A small robot's horizontal axis needs a body that bolts to the side of an aluminium beam, which is drilled to suit, and holds rail, screw bearings and covers in line. From motor housing, centre line and beam face, it carries an 18 mm rail from 36 to 444, 6 mm up, with M3 every 30 mm from 45; a 33 mm wide housing foot 6.5 mm up, with 5 mm dowels at 15 and 30 and M3 at 17 and 29, ±12; an equally wide end block with a dowel and two M4 (±12) at 450.5; covers 18 mm up, reaching 26.8 out, with M3 at 20, 122, 224, 326 and 406, ±22.5; sensors on the right flank (M3 at 72, 117 and 388, each ±8.5, 9 up); and tray brackets on the left (M3 at 66, 258 and 425, each ±8, 5 up). A crash puts 3.2 kN lengthwise into one dowel, and 200 are needed a year.

Nearly everything here runs lengthwise, so the base is a channel extruded in 6063-T6, 54 x 18 mm, and 200 a year use about 92 m of it. Milling the 33.3 mm trough out of solid bar would turn 39% of the section into chips.

The rail sits in a milled groove 0.5 mm deep and 18.3 mm wide. It is pushed against one shoulder, and the other stands 0.3 mm clear.

In a crash the dowel presses on 5 x 3.7 mm of wall: 173 MPa, less the screws' friction. The second housing dowel gets a slot, so it sets only the angle and does not fight the first. The trough leaves 0.15 mm a side, so the dowels alone locate.

Ten M4 hold the base to the beam, every 100 mm at ±22 mm. Their heads are sunk 4.3 mm, so the covers lie flat over them. A 4 mm dowel hole and slot, 300 mm apart, set its place on the beam.

The model, in FreeCAD:

```python
"""X base."""

import FreeCAD as App
import Part
from FreeCAD import Vector

PITCH = {3: 0.5, 4: 0.7}  # ISO 261 coarse threads
CLEAR = {4: 4.5}  # ISO 273 medium holes
SLIP = 0.02
SLOT_ROOM = 0.6  # the second dowel of a pair lies in a slot this much longer than wide
EDGE_BREAK = 0.3  # on cut edges, and as the lead-in of dowel holes
CAP_SEAT = {4: (7.5, 4.3)}  # counterbores for ISO 4762 heads
SIDE_WALL = 2
COVER_FOOT = 2
RAIL_GROOVE = 0.5
RAIL_ROOM = 0.3  # the rail is pushed against one shoulder of its groove, and the other stands clear
TONGUE_L = 7
KEY_PIN_D = 5
HOUSING_GAP, TROUGH_PLAY = 0.2, 0.3  # the base's end and walls stand clear of what these dowels locate
FOOT_L = 28
FOOT_HOLES = (10, 22)
FOOT_PINS = (8, 23)
FLAG_HOLES = (4, 8)
FLAG_W = 14
FLAG_X = sum(FLAG_HOLES) / 2
SENSOR_HOLE = 8.5
SENSOR_Z = 9
HOME_STEP = 45
TRIP_MARGIN = 1  # from the end of the stroke to the limit's trip point
ADAPTER_T = 10
X_START = -268


class X:
    """The sizes of one linear module, and those that follow from them."""

    length, width, ledge, narrow, pads = 458, 54, 20, 37, 62
    end_plate, dowel = 10, 4
    ledge_screws, ledge_y = (20, 122, 224, 326, 406), 22.5
    stroke, overrun = 300, 8
    mounts, mount_y, mount_thread = range(40, 441, 100), 22, 4
    base_dowels, undercut = (60, 360), 5
    seat, rail, rail_pitch = 6, (408, 18, 7), 30  # MGW9 rail
    block = (39.3, 30, 12)  # two MGW9C blocks

    channel = narrow - 2 * SIDE_WALL
    floor = seat + RAIL_GROOVE
    groove = (-rail[1] / 2, rail[1] / 2 + RAIL_ROOM)
    span, deck = length - end_plate, ledge - COVER_FOOT
    trough = max(channel, block[1] + 1)
    travel = stroke + 2 * (TRIP_MARGIN + overrun)
    first, last = (span - travel) / 2, (span + travel) / 2
    rail_x = TONGUE_L + FOOT_L + 1
    sole_x = undercut - TONGUE_L + 4.5
    foot_y = channel / 2 - 4.5
    near, far = first + FLAG_X - FLAG_W / 2 + overrun, last + FLAG_X + FLAG_W / 2 - overrun
    sensors = (near, near + HOME_STEP, far)


X_BACK = ADAPTER_T + X.pads
END_HOLES_Y, END_HOLES_Z = 22.5, (5, 14)
CHAIN_Y = 82
CHAIN_FIXED_X = -179
CHAIN_HOLES = (23, 5)
STRAP_HOLES = (8, -15)
STRAPS_X = (CHAIN_FIXED_X - CHAIN_HOLES[0], -10, 157)
UP = Vector(0, 0, 1)
DOWN = Vector(0, 0, -1)
BACK = Vector(-1, 0, 0)
LEFT = Vector(0, 1, 0)
RIGHT = Vector(0, -1, 0)
SIDES = (-1, 1)


def rod(at, way, d, length):
    return Part.makeCylinder(d / 2, length, Vector(*at), way)


def clearance(at, way, size, depth, counter):
    return [rod(at, way, CLEAR[size], depth), rod(at, way, *counter)]


def tapped(at, way, size, depth):
    return [rod(at, way, size, depth)]


def blind(at, way, size, thread):
    return [rod(at, way, size - PITCH[size], thread + 3 * PITCH[size]), rod(at, way, size, thread)]


def dowel_slot(x, d, depth):
    a, r = SLOT_ROOM / 2, d / 2
    p1, p2 = Vector(x - a, -r, 0), Vector(x + a, -r, 0)
    p3, p4 = Vector(x + a, r, 0), Vector(x - a, r, 0)
    outline = Part.Wire([
        Part.LineSegment(p1, p2).toShape(),
        Part.Arc(p2, Vector(x + a + r, 0, 0), p3).toShape(),
        Part.LineSegment(p3, p4).toShape(),
        Part.Arc(p4, Vector(x - a - r, 0, 0), p1).toShape(),
    ])
    return Part.Face(outline).extrude(UP * depth)


def dowel_pair(first, second, d, depth):
    """The first reamed hole sets the place; the second becomes a slot with a slip fit that points at it, and sets only the angle."""
    return [rod((first, 0, 0), UP, d, depth), dowel_slot(second, d + SLIP, depth)]


def rail_holes(m):
    gaps = (m.rail[0] - 10) // m.rail_pitch
    return [m.rail[0] / 2 + (k - gaps / 2) * m.rail_pitch for k in range(gaps + 1)]


def base_holes(m):
    wall, sole = (m.width - m.trough) / 2, m.span + m.sole_x
    z = X_BACK - CHAIN_Y - STRAP_HOLES[1]
    holes = []
    for s in SIDES:
        for x in m.mounts:
            holes += clearance((x, s * m.mount_y, m.deck), DOWN, m.mount_thread, m.deck, CAP_SEAT[m.mount_thread])
        for x in m.ledge_screws:
            holes += blind((x, s * m.ledge_y, m.deck), DOWN, 3, 7)
        for x in FOOT_HOLES:
            holes += tapped((TONGUE_L + x, s * m.foot_y, m.floor), DOWN, 3, m.floor)
        holes += clearance((sole, s * m.foot_y, 0), UP, 4, m.floor, (8, 2.4))
        for x in m.sensors:
            holes += tapped((x + s * SENSOR_HOLE, -m.width / 2, SENSOR_Z), LEFT, 3, wall)
        for x in STRAPS_X:
            holes += blind((x - X_START + s * STRAP_HOLES[0], m.width / 2, z), RIGHT, 3, 6.5)
        for end_z in END_HOLES_Z:
            holes += blind((m.length, s * END_HOLES_Y, end_z), BACK, 4, 6)
    for x in rail_holes(m):
        holes += tapped((m.rail_x + x, 0, m.seat), DOWN, 3, m.seat)
    return holes


m = X

body = Part.makeBox(m.length - HOUSING_GAP, m.width, m.deck, Vector(HOUSING_GAP, -m.width / 2, 0))
body = body.makeFillet(0.5, [e for e in body.Edges if e.BoundBox.XLength > m.length / 2])

trough_w = m.trough + TROUGH_PLAY
body = body.cut(Part.makeBox(m.length + 1, trough_w, m.deck, Vector(0, -trough_w / 2, m.floor)))
body = body.cut(Part.makeBox(m.length + 1, m.groove[1] - m.groove[0], m.deck, Vector(0, m.groove[0], m.seat)))

# H7, for ISO 2338 pins
housing_keys = [TONGUE_L + x for x in FOOT_PINS]
end_key = m.span + m.sole_x
pins = dowel_pair(*m.base_dowels, m.dowel, m.seat)
pins += dowel_pair(*housing_keys, KEY_PIN_D, m.seat)
pins.append(rod((end_key, 0, 0), UP, KEY_PIN_D, m.seat))
for pin in pins:
    body = body.cut(pin)

# Lead-ins: the base dowels enter from below, the keys from the rail seat
mouths = [(x, 0) for x in m.base_dowels] + [(x, m.seat) for x in (*housing_keys, end_key)]
lead_ins = [
    e for e in body.Edges
    if any(abs(e.CenterOfMass.x - x) < 3 and abs(e.CenterOfMass.y) < 3 and abs(e.CenterOfMass.z - z) < 0.01 for x, z in mouths)
]
body = body.makeChamfer(EDGE_BREAK, lead_ins)

for hole in base_holes(m):
    body = body.cut(hole)

result = body
Part.show(result)
```
